- The part keeps two neighbouring rotor discs apart in a friction clamp, which locks an axis of a tilting rotary table.
- A 54.97 mm shaft passes through the middle.
- Twelve M6 screws pull the stack together with 150 kN. They lie on a 67.5 mm circle, at every 22.5 degrees except 0, 90, 180 and 270.
- The rotor discs are 0.5 mm thick. Slots let them flex endways, and the innermost slots begin at radius 41.2 mm.
- A fixed 0.5 mm disc stands between each two rotor discs and mustn't rub when the clamp is open. Ten rotor and ten fixed discs, with 20 equal gaps, must close within 1.1 mm of piston travel.
- The spacer nearest the wheel passes on the torque of nine discs: 0.9 × 500 = 450 N m, at a friction of 0.1.
- It runs in oil. We need 5,400 a year.

Thickness decides this part. At 0.6 mm it leaves the 0.5 mm fixed disc 0.05 mm free on each face, and the 20 gaps add up to 1.0 mm. At 0.7 mm they would add up to 2.0 mm, more than the piston can close.

It is laser cut from hardened spring steel strip, which comes in this thickness, so the faces need no grinding. Deburring matters, because a raised edge would hold the discs apart.

Torque passes by friction: 150 kN × 0.03375 m × 0.1 = 506 N m, against the 450 N m needed. The screws press on about 2,220 mm², or 67 MPa.

The outside is 80 mm. That leaves 2.95 mm of metal outside the 6.6 mm screw holes and ends 1.2 mm short of the rotor discs' slots, so the discs stay free to flex. The 55.2 mm bore slides over the shaft.

The model, in OpenSCAD:

```openscad
// Rotor spacer.

$fn = 192;

SPACER = 0.6;
ROTOR_DISC = [130, 55.2];
ROTOR_HUB = 80;
CORNERS = [45 : 90 : 315];
ROTOR_HOLES = polar(33.75, [for (a = CORNERS, b = [-22.5, 0, 22.5]) a + b]);
ROTOR_HOLE_D = 6.6;

function polar(r, angles) = [for (a = angles) r * [cos(a), sin(a)]];

module punch(points, d) {
    for (p = points)
        translate(p)
            circle(d = d);
}

module flat_ring(size, thickness) {
    linear_extrude(thickness)
        difference() {
            circle(d = size[0]);
            circle(d = size[1]);
            children();
        }
}

flat_ring([ROTOR_HUB, ROTOR_DISC[1]], SPACER)
    punch(ROTOR_HOLES, ROTOR_HOLE_D);
```
